- This part closes the underside of a six-legged toy robot. It carries the lower ends of six hips and guides two sliding links. Heights are above the floor; radii are from the vertical axis.
- Six hip journals, 2.8 mm in diameter, at 27 mm radius, 60 degrees apart from the x axis. Their shoulders are at 27.6 and their ends at 25.1. They swing about 20 degrees each way.
- Six frame posts at 26.6 mm radius, midway between the hips, about 4.3 mm thick, ending at 28.5. Each has a 1.9 mm pilot 5.6 deep for a 2.3 x 6 screw with a 4.4 mm head.
- Two guide links, one toward each end of the x axis, 18 mm wide across y. Each has a 2 x 22 mm cross pin at height 21.3 that travels from 14.0 to 20.2 mm off centre. The link's end reaches 1.9 mm beyond the pin.
- The links hang from two carriers that move above this part. The carriers' eyes come down to 24.7; only the hangers that hold the links go lower, to 19.1, between the links' sides.
- The links must not twist: up to 0.17 N m about the vertical.
- The cross pins are pressed in after this part is fitted.
- 30,000 a year; greased, indoors.

Two jobs set the form: a plate for the hips and a straight track for the links. The plate is 1.4 mm of moulded ABS with a rim. Six bosses rise to 27.5 mm, 0.1 under the hip shoulders, with 3 mm bores for the journals.

For the links I cut a channel right through the plate and carry its walls down to 18.8 mm. The walls stand 9.1 mm from the middle, so an 18 mm link has 0.1 on each side and can hardly twist. Four slots, 2.2 mm high, run from 12.2 to 21.9 mm and leave the pin at least 0.7 mm at each end. The pins go in through these slots, and the open channel gives access from below. Slides in the mould form the slots.

Each frame post stands in a 4.4 mm socket 1.5 deep, which takes side loads off the screws: the post has about 0.05 mm on each side and the screw 0.1 in its 2.5 mm hole, so the post touches first. A 4.55 mm socket would leave the post about 0.12, and the screw would touch first. The heads sit in wells under 1.4 mm of plastic.

The model, in build123d:

```python
"""Lower base."""

import math
from build123d import *

ARC = "arc"  # marks the middle point of an arc in an outline
DRAFT, LEAST_DRAFT = 1.0, 0.6  # degrees
WALL = 1.4
PLAY = 0.2  # of a running fit between moulded pieces
LEAD_IN = 0.3  # chamfer at the mouth of a bore
CLEAR = 2.5
WELL_D = 4.8
WELL_OUTSIDE = 7.2
LEGS = 6
POST_R = 26.6
POST_D = 4.8
POST_FOOT = 28.5
PLATE_R, PLATE_Z, PLATE_TOP, PLATE_RIM = 27, 23, 24.4, 27
PLATE_SEAT = 27.1  # screw seats in the lower base
CHANNEL_X, CHANNEL_Y, CHANNEL_FOOT = 22.7, 9.1, 18.8  # guide channel through the base
HEEL_Z, HEEL_SLOT = 21.3, (12.2, 21.9)  # slots for the guide links' heel pins
HIP_R = 27
SWIVEL_FOOT = 27.6
JOURNAL_D = 2.8
SHAFT_D = 2


def toward(point, length, angle):
    return point[0] + length * math.cos(math.radians(angle)), point[1] + length * math.sin(math.radians(angle))


XY = Plane.XY
XZ = Plane((0, 0, 0), (1, 0, 0), (0, -1, 0))  # sketches in x and z; its levels are -y


def filled(edges):
    face = Face(Wire(edges))
    return face if face.normal_at().Z > 0 else -face


def outline(points):
    """A sketch through corners (u, v), rounded corners (u, v, radius) and middles of arcs (u, v, ARC)."""
    spots, path = [Vector(p[0], p[1]) for p in points], []
    for i, point in enumerate(points):
        kind = point[2] if len(point) > 2 else 0
        if kind in (0, ARC):
            path.append((spots[i], kind == ARC))
            continue
        back, on = (spots[i - 1] - spots[i]).normalized(), (spots[(i + 1) % len(spots)] - spots[i]).normalized()
        half = math.radians(back.get_angle(on)) / 2
        reach, rise = kind / math.tan(half), kind / math.sin(half) - kind
        path += [(spots[i] + back * reach, False), (spots[i] + (back + on).normalized() * rise, True), (spots[i] + on * reach, False)]
    edges = []
    for i, (spot, middle) in enumerate(path):
        after, bent = path[(i + 1) % len(path)]
        if middle:
            edges.append(Edge.make_three_point_arc(path[i - 1][0], spot, after))
        elif not bent and (after - spot).length > 1e-6:
            edges.append(Edge.make_line(spot, after))
    return filled(edges)


def disc(d, at=(0, 0)):
    return Face(Wire.make_circle(d / 2, Plane((at[0], at[1], 0))))


def rect(u0, v0, u1, v1, r=0):
    return outline([(u0, v0, r), (u1, v0, r), (u1, v1, r), (u0, v1, r)])


def drafted(sketch, start, end, plane=XY, draft=DRAFT):
    """The sketch extruded from one level of the plane to another, narrowing by its draft."""
    way = plane.z_dir * math.copysign(1, end - start)
    solid = Solid.extrude(plane.offset(start) * sketch.faces()[0], way * abs(end - start))
    walls = [f for f in solid.faces() if abs(f.normal_at().dot(way)) < 1e-6]
    return solid.draft(walls, Plane(plane.offset(start).origin, z_dir=way), draft) if draft else solid


def parted(sketch, low, parting, high, plane=XY, draft=DRAFT):
    """The sketch extruded both ways from a mould's parting level."""
    return drafted(sketch, parting, low, plane, draft).fuse(drafted(sketch, parting, high, plane, draft))


def turned(points, plane=XY):
    """A profile of radii and levels, revolved about the plane's normal."""
    return plane.location * Solid.revolve(XZ * outline(points), 360, Axis.Z)


def pad(sketch, start, end, plane=XY, draft=DRAFT):
    add(drafted(sketch, start, end, plane, draft))


def pocket(sketch, mouth, floor, plane=XY, draft=DRAFT):
    add(drafted(sketch, mouth, floor, plane, draft), mode=Mode.SUBTRACT)


def pegs(d, places, start, end, plane=XY, draft=LEAST_DRAFT):
    add([drafted(disc(d, at), start, end, plane, draft) for at in places])


def holes(d, places, mouth, floor, plane=XY, draft=0):
    add([drafted(disc(d, at), mouth, floor, plane, draft) for at in places], mode=Mode.SUBTRACT)


def lead_ins(d, places, mouth, way, plane=XY, size=LEAD_IN):
    """Chamfers the mouths of bores that run from a level in the given direction."""
    cone = turned([(0, mouth), (d / 2 + size, mouth), (d / 2 - 0.1, mouth + way * (size + 0.1)), (0, mouth + way * (size + 0.1))])
    add([plane.location * Pos(*at) * cone for at in places], mode=Mode.SUBTRACT)


def seats(d, places, mouth, floor, plane=XY, through=False):
    """Bores with a lead-in; at both ends, if they are entered from both."""
    way = math.copysign(1, floor - mouth)
    holes(d, places, mouth, floor, plane)
    lead_ins(d, places, mouth, way, plane)
    if through:
        lead_ins(d, places, floor, -way, plane)


def ring_of(radius, count, first=0):
    return [toward((0, 0), radius, first + 360 * k / count) for k in range(count)]


POSTS, HIPS = ring_of(POST_R, LEGS, 30), ring_of(HIP_R, LEGS)


def heel_slots():
    half = (SHAFT_D + PLAY) / 2
    return [rect(way * HEEL_SLOT[0], HEEL_Z - half, way * HEEL_SLOT[1], HEEL_Z + half, 0.5) for way in (-1, 1)]


with BuildPart() as base:
    add(turned([(0, PLATE_Z), (PLATE_R - 0.03, PLATE_Z), (PLATE_R, PLATE_TOP), (PLATE_R - 0.04, PLATE_RIM), (PLATE_R - WALL, PLATE_RIM),
                (PLATE_R - WALL - 0.05, PLATE_TOP), (0, PLATE_TOP)]))
    add([parted(disc(5.2, at), PLATE_Z, PLATE_TOP, SWIVEL_FOOT - 0.1) for at in HIPS])
    pegs(WELL_OUTSIDE, POSTS, PLATE_TOP, POST_FOOT, draft=DRAFT)
    pegs(POST_D + 1.9, POSTS, POST_FOOT, POST_FOOT + 1.5)
    pad(rect(-CHANNEL_X - WALL, -CHANNEL_Y - WALL, CHANNEL_X + WALL, CHANNEL_Y + WALL, 2), PLATE_Z, CHANNEL_FOOT, draft=LEAST_DRAFT)
    pocket(rect(-CHANNEL_X, -CHANNEL_Y - 0.05, CHANNEL_X, CHANNEL_Y + 0.05, 0.6), PLATE_TOP, CHANNEL_FOOT, draft=LEAST_DRAFT)  # open below, to reach the links
    for slot in heel_slots():
        pocket(slot, -CHANNEL_Y - WALL, CHANNEL_Y + WALL, XZ, 0)
    seats(JOURNAL_D + PLAY, HIPS, SWIVEL_FOOT - 0.1, PLATE_TOP)
    seats(POST_D - 0.4, POSTS, POST_FOOT + 1.5, POST_FOOT)  # the posts taper to about 4.3 here, and touch before their screws do
    holes(WELL_D, POSTS, PLATE_Z, PLATE_SEAT, draft=DRAFT)
    holes(CLEAR, POSTS, PLATE_SEAT, POST_FOOT)

result = base.part
```
